The vertical ram of a milling machine carries its ball screw with it. If the ram overruns downwards, a polyurethane pad round the screw must land on a fixed stop on the saddle.

Datum: the screw's axis, at the height where the pad must land.
- Screw: 32 mm; it turns and slides through the stop.
- Pad: 84 mm wide, 60 mm deep, centred on the screw. It takes up 65 J in 10 mm.
- Saddle: flat steel face 34.5 mm behind the axis, 31 mm thick, can be drilled and reached from behind. Its top edge is 18 mm below the datum.
- Ram wall: 35 mm in front of the axis, moving.
- Guide blocks: their sides stand 45 mm to the left and right.
- Screw heads of the ball nut: 120 mm below the datum.

One per machine, 30 a year.

The pad needs a flat landing all round the screw, so the stop is a block with a hole through it, milled from S235 in two set-ups.

The 36 mm bore leaves 2 mm round the screw. The block is 86 mm wide, enough for the 84 mm pad and 2 mm clear of the guide blocks on each side. It is 64 mm deep, from the saddle's face to 5.5 mm short of the ram. The thinnest wall, in front of the bore, is 11.5 mm.

The mean force is 65 J / 10 mm = 6.5 kN, acting 34.5 mm from the saddle. Four M8 threads in the back, 60 x 36 mm apart, take screws from behind. Clamped at about 17 kN each, they hold 10 kN by friction at 0.15. The 80 mm height sets the upper pair 48 mm above the lower edge, so tilting adds only 224 N m / (2 x 0.048 m) = 2.3 kN a screw. If the pad's force rises evenly, it peaks at twice the mean, 13 kN. Tilting then adds 4.7 kN a screw, and friction falls 3 kN short: the block slips by up to 1 mm, the play of M8 screws in 9 mm holes, until the screws bear. They take the 3 kN in shear, at 3 kN / 36.6 mm2 = 82 N/mm2 even if one bears alone. The peak force is to be tested.

The model, in FreeCAD:

```python
"""Z stop. Its top, at z = 0, meets the pad round the screw."""

import FreeCAD as App
import Part
from FreeCAD import Vector

Z_TRAVEL = 820
PITCH = {3: 0.5, 4: 0.7, 5: 0.8, 6: 1, 8: 1.25, 10: 1.5, 12: 1.75, 16: 2, 20: 2.5}
GRIND = 0.5  # ground off each face of the saddle and off the beam's rail seats
BLOCK_H = 45
BEAM_STRIP = (30, 15 - GRIND)
RUN_OUT = dict(Y=40, X=25, Z=15)
Z_BUFFER = (84, 60, 30)
Z_WAY = 36
Z_STOP = (86, 64, 80)
Z_STOP_SCREWS = (60, 36)
Z_STOP_SCREW_Z = 2420
SHOULDER = 10
BEAM_FRONT = -145
SADDLE = (560, 436, 32 - 2 * GRIND)
SADDLE_BACK = BEAM_FRONT - BEAM_STRIP[1] - BLOCK_H
SADDLE_FRONT = SADDLE_BACK - SADDLE[2]
Z_SCREW_Y = -270
Z_SHOULDER_Z = 3345
Y, Z = Vector(0, 1, 0), Vector(0, 0, 1)
BOTH = (-1, 1)


def grid(dx, dy, x=0, y=0):
    return [(x + i * dx / 2, y + j * dy / 2) for i in BOTH for j in BOTH]


def drill(shape, d, points, depth, into=Z):
    return shape.cut([Part.makeCylinder(d / 2, depth, p, into) for p in points])


def tap(shape, m, points, depth, into=Z):
    """Blind threads, drilled three pitches deeper."""
    pitch = PITCH[m]
    shape = drill(shape, m, points, depth, into)
    return drill(shape, round(m - pitch + 0.01, 1), points, depth + 3 * pitch, into)


Z_STOP_TOP = Z_SHOULDER_Z - SHOULDER - Z_BUFFER[2] - Z_TRAVEL - RUN_OUT["Z"]

(width, depth, height), back = Z_STOP, SADDLE_FRONT - Z_SCREW_Y
piece = Part.makeBox(width, depth, height, Vector(-width / 2, back - depth, -height))
piece = piece.cut(Part.makeCylinder(Z_WAY / 2, height, Vector(0, 0, -height)))
screws = [Vector(x, back, z) for x, z in grid(*Z_STOP_SCREWS, y=Z_STOP_SCREW_Z - Z_STOP_TOP)]
piece = tap(piece, 8, screws, 18, -Y)

result = piece
Part.show(result)
```
